The last gear of a toy's dart launcher turns a 3 mm thick cam with a hexagon hole of 5.15 mm across flats; it runs at about 20 rpm, one way, with up to 0.25 N m if the cam jams. Heights are from the gearbox's parting plane: a 10-tooth pinion of module 0.5, shifted out by 0.3 module, drives it at 3.6 to 1 from 11.5 mm away with teeth from 5.2 to 12.4 mm, and below those teeth the pinion's own wheel comes within 3.65 mm of this gear's axis. The motor lies beside the axis too, 2.75 mm from it at the parting plane, and reaches up to 7.55 mm under this gear's teeth. A 2 mm steel pin stands on the axis up to 7.2 mm from a boss that ends at the parting plane, the cover's wall lies from 12.6 to 14.2 mm with a 9.2 mm hole, and the cam lies from 15.3 to 18.3 mm; the box is greased, and 100,000 are needed yearly.

A ratio of 3.6 on ten teeth gives 36 teeth. They are shifted in by 0.3 module to match the pinion, and 4.4 mm wide. They start at 7.9 mm, 0.35 mm clear of the motor, and still 0.15 mm when the gear's play is taken up. Gear, journal and drive are one acetal piece, so nothing can slip between them.

Below the teeth a 4.5 mm stem runs on the steel pin and clears the neighbouring wheel by 1.4 mm and the motor by 0.5 mm. Above them a 9 mm journal turns in the cover's hole. A shoulder under the cover leaves 0.15 mm of play, and the stem's foot 0.2 mm. The pin's bore steps down to 1.3 mm just above the pin, which shuts the pin in.

A hexagon of 5 mm across flats carries the cam over its whole thickness. At 0.25 N m its torsion is about 5.3 × 250 / 5³ = 11 MPa, which is low for acetal.

A solid 9 mm journal would sink as it cools, so a ring-shaped hollow is cored up from below to 13 mm, which leaves a wall of about 1.1 mm beside its top and 2 mm over it.

Two more places would sink or form voids if they were solid: the ring under the teeth, 4.7 mm by 4.4 mm, and the hexagon, 5 mm. So the hollow is 13.4 mm across up to a height of 10.3 mm, which leaves a 2 mm web and a 1.5 mm rim, a third thicker than the teeth are high, and the hexagon has a 2 mm hole, 3 mm deep, in its end. That hole adds only about 2% to the torsion.

The part in build123d (millimetres):

```python
"""Cam gear."""

import math
from build123d import *

DRAFT = 1
PIN_DRAFT = 0.6  # bosses, ribs and bores
PLAY = 0.2  # between mouldings
CAM_Z = 171.9  # height above the floor of the cam's far face
LAUNCHER_DRIVE_Z = 190.2  # and of the gearbox's parting plane; the gearbox hangs with its output down
MODULE = 0.5
BACKLASH = 0.1
SHIFT = 0.3  # profile shift: out on the ten-tooth pinion, in on this gear, which makes the pinion's teeth stronger
OUTPUT_TEETH = 36
OUTPUT_Z = 7.9
OUTPUT_W = 4.4
GEAR_PIN_D = 2
OUTPUT_PIN_L = 14
CASE_WALL = 1.6
HUMP_TOP = 14.2
OUTPUT_JOURNAL_D = 9
OUTPUT_SHOULDER = 15
HEX_AF = 5


def tan(angle):
    return math.tan(math.radians(angle))


def polar(radius, angle, centre=(0, 0)):
    return centre[0] + radius * math.cos(math.radians(angle)), centre[1] + radius * math.sin(math.radians(angle))


def inset(points, t):
    """The polygon with every side moved in by t."""
    ring = [Vector(*p) for p in points]
    turn = math.copysign(1, sum(a.cross(b).Z for a, b in zip(ring, ring[1:] + ring[:1])))
    normals = [Vector(0, 0, turn).cross(b - a).normalized() for a, b in zip(ring, ring[1:] + ring[:1])]
    return [p + (m + n) * (t / (1 + m.dot(n))) for p, m, n in zip(ring, normals[-1:] + normals, normals)]


def foot_of(t):
    """Where a block starts when no base is given: 0.5 below the parting plane if it is inset by t."""
    return -0.5 if t > 0 else 0


def block(points, top, t=0, bevel=0, radius=0, base=None, draft=DRAFT):
    """A drafted pad on an outline, less t all round, with rounded corners and a bevelled top edge."""
    base, top, bevel = foot_of(t) if base is None else base, top - t, max(bevel - 0.6 * t, 0)
    levels = [(base, 0), (top - bevel, 0), (top, bevel)] if bevel else [(base, 0), (top, 0)]
    rims = []
    for z, extra in levels:
        lean = t + extra + (z - max(base, 0)) * tan(draft)
        rim = Wire.make_polygon([p + Vector(0, 0, z) for p in inset(points, lean)])
        rims.append(rim.fillet_2d(max(radius - lean, 0.5), rim.vertices()) if radius else rim)
    return Solid.make_loft(rims, ruled=True)


def peg(at, d, z0, z1, draft=0):
    """A round pin along Z, d across at z0; with draft it narrows toward z1."""
    start = Plane((*at, z0), x_dir=(0.6, 0.8, 0), z_dir=(0, 0, z1 - z0))
    length = abs(z1 - z0)
    return Solid.make_cone(d / 2, d / 2 - length * tan(draft), length, start) if draft else Solid.make_cylinder(d / 2, length, start)


def turned(profile, at=(0, 0), angle=None):
    """A profile of (radius, length) revolved about Z, or about a line in the parting plane that runs at an angle."""
    with BuildPart() as body:
        with BuildSketch(Plane.XZ):
            Polygon(*profile, align=None)
        revolve(axis=Axis.Z)
    frame = Plane((*at, 0)) if angle is None else Plane((*at, 0), x_dir=(0, 0, -1), z_dir=(*polar(1, angle), 0))
    return body.part.solid().moved(frame.location)


def ring_of(count, radius, start=0, centre=(0, 0)):
    return [polar(radius, start + 360 * k / count, centre) for k in range(count)]


LEAD = math.pi * MODULE


def toothed(teeth, z0, z1, shift=0):
    """A 20 degree involute spur gear, with a tooth on +X."""
    pitch = MODULE * teeth / 2
    base, tip, root = pitch * math.cos(math.radians(20)), pitch + min(1 + shift, 1.2) * MODULE, pitch + (shift - 1.25) * MODULE
    low = max(base, root + 0.05)

    def half_angle(r):
        roll = math.acos(min(base / r, 1))
        return math.degrees((LEAD + 4 * shift * MODULE * tan(20) - BACKLASH) / (4 * pitch) + tan(20) - math.radians(20) - math.tan(roll) + roll)

    with BuildPart() as gear:
        with BuildSketch(Plane.XY.offset(z0)):
            with BuildLine():
                for k in range(teeth):
                    middle, step = 360 * k / teeth, 360 / teeth
                    rising, falling = ([polar(r, middle + side * half_angle(r)) for r in (low, (low + tip) / 2, tip)] for side in (-1, 1))
                    ThreePointArc(*rising)
                    Line(rising[-1], falling[-1])
                    ThreePointArc(*falling)
                    Polyline(falling[0], polar(root, middle + half_angle(low)), polar(root, middle + step - half_angle(low)), polar(low, middle + step - half_angle(low)))
            make_face()
        extrude(amount=z1 - z0)
    return gear.part


def hexagon(across, z0, z1, draft=PIN_DRAFT):
    return block(ring_of(6, across / math.sqrt(3)), z1, base=z0, draft=draft)


OUTPUT_PIN_END = 6.8
drive_end = LAUNCHER_DRIVE_Z - CAM_Z
drive = hexagon(HEX_AF, OUTPUT_SHOULDER, drive_end)

top, thrust, cored, pin_end = OUTPUT_Z + OUTPUT_W, HUMP_TOP - CASE_WALL - 0.15, OUTPUT_SHOULDER - 2, OUTPUT_PIN_L - OUTPUT_PIN_END + 0.5
web = top - 2  # underside of the web that carries the toothed rim
with BuildPart() as gear:
    add(toothed(OUTPUT_TEETH, OUTPUT_Z, top, -SHIFT))
    add(peg((0, 0), 4.5, OUTPUT_Z, PLAY, PIN_DRAFT))
    add(turned([(0, top), (6, top), (6, thrust), (OUTPUT_JOURNAL_D / 2, thrust), (OUTPUT_JOURNAL_D / 2, OUTPUT_SHOULDER), (0, OUTPUT_SHOULDER)]))
    add(drive)
    add(turned([(2.25, OUTPUT_Z - 1), (6.72, OUTPUT_Z - 1), (6.68, web), (3.4, web), (3.35, cored), (2.3, cored), (2.25, OUTPUT_Z)]), mode=Mode.SUBTRACT)  # coring, wide inside the rim and narrow in the journal
    add([peg((0, 0), GEAR_PIN_D + 0.2, 0, pin_end, PIN_DRAFT), peg((0, 0), 1.3, pin_end, cored + 1, PIN_DRAFT)], mode=Mode.SUBTRACT)  # the step shuts the pin in
    add(peg((0, 0), 2, drive_end + 0.1, drive_end - 3, PIN_DRAFT), mode=Mode.SUBTRACT)  # cores the hexagon from its end

result = gear.part
```
